- Holds the switch board and return springs under three rat-pressed levers, and stops the levers before they crush the switches.
- Datum: y rearward from the levers' pivot line, z up from the studs on which the part stands, x from the middle, mm.
- Levers at x 0 and ±39, 6 high; pivots at z 27. They must stop after 3 degrees, as near to y 37.5 as possible.
- A finger presses 30 N at y 63.
- Switch board: 98 x 11, centred at y 21, underside at z 12.9, with 2.2 screws at (±27.5, 23).
- Springs: 4 across, at y 31, lower ends at z 14.
- Studs take 2.2 screws at (±19, 31).
- A hood drops over the part. Inside it is clear for x ±54.3 and y 14.7 to 37.8. Its 2.2 screws enter this part at (±50.5, 31), z 35.
- Needed: 5 a year, near urine.

Several heights must agree closely here: board, springs, stop and hood. One print holds them all. It is PETG, built on its base in 0.1 mm layers, because the stop's height decides how far the switches are pressed.

The base is 108 x 22.5 x 2 mm. Its rear wall is the stop. After 3 degrees the lever's underside at y 37.5 has come down to z 22.0, so the wall ends there. The finger's 30 N becomes 30 x 63 / 37.5 = 50 N on the wall, which is 1.6 mm thick. It takes this in compression and, under the outer levers, also as a beam that reaches past the studs. The same wall closes the hood's openings below the levers up to z 22.0. A lever at rest has its underside at z 24.0, so a slit of 2 mm stays open there for its travel, and urine can splash in.

Two posts and two end ribs carry the board at 12.9. Each spring stands in a cup 4 mm deep, so it cannot walk out. Two 6 mm posts rise to the hood's top and take its screws.

The part in FreeCAD (millimetres):

```python
"""Switch tray.

The part's origin is the middle of the base's underside, 26.25 behind the levers' pivot line.
The places listed below are counted in the whole car, where the pivot line is at y -106 and the studs' tops are at z 90.
"""

import FreeCAD as App
import Part
from FreeCAD import Vector
from math import cos, radians, tan

st22_clear = 2.7
st22_pilot = 1.9
st22_deep = 9
lead_in = 0.4
pcb_t = 1.6
cab_len = 200
rim_t = 2.5
slot_play = 0.3
inner_y = cab_len / 2 - rim_t
panel_t = 4
panel_y = slot_play - inner_y
floor_z = 90
deck_screws = [(-19, -87.5), (19, -87.5), (-63, 66), (63, 66)]
lever_pitch = 39
lever_xs = (0, lever_pitch, -lever_pitch)
pivot_y = -106
pivot_z = 117
lever_h = 6
lever_swing = 3
switch_y, switch_h, button_h, button_gap = -83, 6.5, 1, 0.5
trip_out = 1.5
spring_y = -75
spring_d = 4
spring_len = 12
spring_sunk = 2
lever_under = pivot_z - lever_h / 2
spring_z = lever_under + spring_sunk - spring_len
switch_z = lever_under - trip_out - button_gap - button_h - switch_h
lever_board_len = 98
lever_board_y = -85
console_w, console_back, console_top, console_wall, tray_t = 108, -68.5, 125, 1.6, 2
cover_round = slot_play + console_wall
console_front = panel_y + panel_t + slot_play + cover_round
console_y, console_len = (console_front + console_back) / 2, console_back - console_front
board_screws = [(x, switch_y) for x in (-27.5, 27.5)]
tray_screws = [(x, spring_y) for x, _ in deck_screws[:2]]
cover_screws = [(x, spring_y) for x in (-50.5, 50.5)]


def in_console(places):
    return [(x, y - console_y) for x, y in places]


def box_on(x, y, length, width, height):
    """A box standing on z 0, centred on x, y."""
    return Part.makeBox(length, width, height, Vector(x - length / 2, y - width / 2, 0))


# Carries the lever board and the springs; its back wall stops the levers
swing = radians(lever_swing)
stop_z = pivot_z - lever_h / 2 / cos(swing) - (console_back - pivot_y) * tan(swing)
board_z = switch_z - pcb_t
base = box_on(0, 0, console_w, console_len, tray_t)
solids = [box_on(0, (console_len - console_wall) / 2, console_w, console_wall, stop_z - floor_z)]
for side in (-1, 1):
    solids.append(box_on(side * (lever_board_len - console_wall) / 2, lever_board_y - console_y,
                         console_wall, 8, board_z - floor_z))
holes = []
for places, top, d, hole, depth in ((board_screws, board_z, 5.5, st22_pilot, st22_deep), (cover_screws, console_top, 6, st22_pilot, st22_deep),
                                    ([(x, spring_y) for x in lever_xs], spring_z + 4, 7.6, spring_d + 0.5, 4)):
    height = top - floor_z
    for x, y in in_console(places):
        solids.append(Part.makeCylinder(d / 2, height, Vector(x, y, 0)))
        holes.append(Part.makeCylinder(hole / 2, depth, Vector(x, y, height), Vector(0, 0, -1)))
        holes.append(Part.makeCone(hole / 2 + lead_in, hole / 2, lead_in, Vector(x, y, height), Vector(0, 0, -1)))
for x, y in in_console(tray_screws):
    holes.append(Part.makeCylinder(st22_clear / 2, tray_t + 2, Vector(x, y, -1)))

tray = base.multiFuse(solids).removeSplitter()
for hole in holes:
    tray = tray.cut(hole)

result = tray.removeSplitter()
Part.show(result)
```
